- An air cylinder lies behind a robot's beam, and the slide it drives runs on the front. This part joins the two.
- Datum: the slide plate's back face, at the beam's mid height.
- Beam: 140 mm high; it lies from 28.5 to 88.5 mm behind the datum.
- Slide plate: takes two M8 screws from the front, 83 and 109 mm below the datum.
- Cylinder: an M8 × 1.25 stud, parallel to the beam, 118.5 mm behind the datum and 28 mm below it.
- Shock absorbers: strike from either side with 12 mm caps, 146.5 mm behind the datum and 28 mm below it.
- From 11 mm above the datum upward, the space behind the beam belongs to another cylinder.
- Load: 154 N from the cylinder; about 220 N at each absorber.
- Output: 300 a year.

The way from slide to cylinder leads under the beam and up behind it, so the lug is a hook milled from 16 mm thick 6061-T6. Its arm passes 3 mm under the beam. Its upright stands 18 mm off the beam's back and ends 14 mm below mid height, clear of the other cylinder. The upright is 52 mm wide, so it holds the stud's thread and gives the absorber caps a full face.

The absorbers push sideways, across the thin direction. At the foot 220 N × 146.5 mm makes 32 N m, leaving out the cylinder's opposite push. The screws hold that over half the thickness, 8 mm, so each of the two M8 carries 2 kN. The foot is therefore deepened to 46 mm, for two threads 26 mm apart and 20 mm deep. Past the foot the arm is 26 mm deep, and bending there is about 19 MPa.

CAD program (CadQuery, mm):

```python
"""Runner lug."""

import cadquery as cq

PITCH = {3: 0.5, 4: 0.7, 5: 0.8, 6: 1, 8: 1.25, 10: 1.5, 12: 1, 14: 1.5, 20: 1.5, 22: 1.5, 32: 1.5}
TOP_Z = 338
TOP_T = 12
BEAM_H = 100
BEAM_Z = TOP_Z + TOP_T
BEAM_TOP = BEAM_Z + BEAM_H
GUIDE = {20: dict(width=20, high=17.5, waist=14.6, hole=6, head=9.5, sink=8.5, top=30, gap=4.6, block=(77.5, 44), steel=50.5, holes=(36, 32), thread=5, deep=6),
         15: dict(width=15, high=15, waist=11, hole=4.5, head=7.5, sink=5.3, top=28, gap=4.3, block=(61.4, 34), steel=39.4, holes=(26, 26), thread=4, deep=5)}
SEAT = (25, 6)
RAIL_Z = BEAM_TOP + SEAT[1]
CARRIAGE_T = 20
CARRIAGE_Z = RAIL_Z + GUIDE[20]["top"]
DECK_Z = CARRIAGE_Z + CARRIAGE_T
BULKHEAD_X = -135
KICK_W = 60
KICK_H = 140
KICK_Z = DECK_Z + KICK_H / 2
KICK_BACK = BULKHEAD_X - KICK_W
KICK_SEAT = (21, 1.5)  # milled in the beam's front for each of the slide's two rails: width, depth
KICK_RAIL_X = BULKHEAD_X - KICK_SEAT[1]
KICK_LANE = 28
KICK_CYLINDER_OUT = 30
MOUNT = (70, 16, 34)
LUG_T, LUG_Z, LUG_FOOT, LUG_BOLT_Z = 16, (477, 503), (30, 20), (467, 493)  # foot: long, and how much deeper
ARMS = {"product": dict(y=-582, side=-1, bore=25, kick=150, lift=700, cylinder=725, lug=0, screwed_up=50),
        "runner": dict(y=-368, side=1, bore=20, kick=100, lift=700, cylinder=710, lug=43, screwed_up=0)}
ROUND = {25: dict(tube=26.5, cap=30, cap_l=17, dead=65, nose=22, rod=10, free=28, thread=22),  # ISO 6432, nose M22 x 1.5
         20: dict(tube=21.3, cap=27, cap_l=16, dead=60, nose=20, rod=8, free=24, thread=20)}


def tap(body, plane, points, size, depth):
    """Blind threads; the core hole runs three pitches deeper."""
    body = body.copyWorkplane(plane).pushPoints(points).hole(size, depth)
    core = round(size - PITCH[size], 1)
    return body.copyWorkplane(plane).pushPoints(points).hole(core, depth + 3 * PITCH[size])


def prism(corners, thickness):
    """Extrudes a polygon of (x, z) evenly about y = 0; a third number rounds that corner."""
    body = cq.Workplane("XZ").polyline([c[:2] for c in corners]).close().extrude(thickness / 2, both=True)
    for x, z, radius in [c for c in corners if len(c) > 2]:
        body = body.edges(cq.selectors.NearestToPointSelector((x, 0, z))).fillet(radius)
    return body


arm = "runner"

back, lane = KICK_BACK - KICK_RAIL_X - GUIDE[20]["top"], -ARMS[arm]["side"] * KICK_LANE
low, high = [z - KICK_Z for z in LUG_Z]
inner, outer, top = back - KICK_CYLINDER_OUT + 12, back - MOUNT[0], lane + 14
long, drop = LUG_FOOT
foot = [(-long - drop, low, 10), (-long, low - drop, 6), (0, low - drop)]

lug = prism([*foot, (0, high), (inner, high, 6.5), (inner, top, 4), (outer, top, 4), (outer, high + 20, 20), (inner, low, 20)], LUG_T)
lug = (
    lug.copyWorkplane(cq.Workplane("XZ", origin=(0, -LUG_T / 2, 0)))
    .pushPoints([(back - KICK_CYLINDER_OUT, lane)])
    .hole(ROUND[ARMS[arm]["bore"]]["rod"], LUG_T)
)
lug = tap(lug, cq.Workplane("YZ"), [(0, z - KICK_Z) for z in LUG_BOLT_Z], 8, 20)

result = lug
```
